In a crane's telescopic boom the innermost steel tube slides inside the next one, and a pad in each of the four 45° corner chamfers guides it at either end of the overlap. Across the chamfer, the inner tube's flat measures 52 mm between sharp corners, with a 20 mm outside bend radius. The outer tube's inside radius is 15 mm, and the gap between the two is 15.5 mm. Both walls are only 5 mm thick, so they bow if pressed on the flats. A pad carries up to 100 kN. It must hold two steel plugs of 25.2 mm, 12 mm long and 56 mm apart along the boom, by which it can be fixed to either tube. It slides in dust and rain with little grease; 240 a year.

With 5 mm walls, the load belongs in the bends, where the tubes are stiff. So I shape the pad to both tubes: 20 mm radii below, 15 mm radii above, and a relief 1 mm deep in the middle of each face. It bears in the bends and on 5 mm of flat beside each.

The pad is 160 mm long and 15 mm thick between the tubes, which leaves 0.5 mm of play. On the upper face, the narrower one, each bearing strip is about 19 mm wide, so 100,000 / (2 × 19 × 160) gives roughly 16 MPa, which suits PA6. It slides on painted steel without much grease.

Feet reach 10 mm down past the inner tube's bends and keep the pad centred. Two 25 mm holes hold the plugs with 0.2 mm of press. They fall inside the relieved middle and take nothing from the bearing strips. The section is the same all along, so it is milled from a sawn block and then drilled.

CAD program (CadQuery, mm):

```python
"""Wear pad 5."""

import math
import cadquery as cq

BOOM_CHAMFER, BOOM_BEND = 85, 15
BOOM_T, PAD_L, PAD_T, PAD_PLAY = 5, 160, 15, 0.5  # wall and wear pads
PAD_LAND, PAD_RELIEF, PAD_FOOT, PAD_WING = 5, 1, 10, 14  # a pad bears in the two bends of its chamfer and PAD_LAND to each side of them
BOOM_STEP = BOOM_T + PAD_T + PAD_PLAY
PAD_PITCH = 56
PLUG_D = 25

k = 4  # boom section under the pad (0 is the base)

# A pad lies over the chamfer of section k and in that of the next larger one. It is relieved on both faces, so that the middle of the flats bears nothing.
lean, ramp = math.tan(math.radians(22.5)), 10 * PAD_RELIEF
low = BOOM_CHAMFER / math.sqrt(2) - k * BOOM_STEP * lean  # half the chamfer's width
high, edge = low + (PAD_T + PAD_PLAY) * lean, low + PAD_WING
under, over = low - (BOOM_BEND + BOOM_T) * lean - PAD_LAND, high - BOOM_BEND * lean - PAD_LAND
half = [
    (under - ramp, PAD_RELIEF),
    (under, 0),
    (low, 0),
    (low + PAD_FOOT, -PAD_FOOT),
    (edge, -PAD_FOOT),
    (edge, PAD_T - edge + high),
    (high, PAD_T),
    (over, PAD_T),
    (over - ramp, PAD_T - PAD_RELIEF),
]

result = (
    cq.Workplane("YZ")
    .polyline(half + [(-y, z) for y, z in half[::-1]])
    .close()
    .extrude(PAD_L / 2, both=True)
    # bends
    .edges("|X")
    .filter(lambda e: abs(abs(e.Center().y) - low) < 0.01)
    .fillet(BOOM_BEND + BOOM_T)
    .edges("|X")
    .filter(lambda e: abs(abs(e.Center().y) - high) < 0.01)
    .fillet(BOOM_BEND)
    # plug holes
    .copyWorkplane(cq.Workplane("XY", origin=(0, 0, PAD_T)))
    .rarray(PAD_PITCH, 1, 2, 1)
    .hole(PLUG_D)
)
```
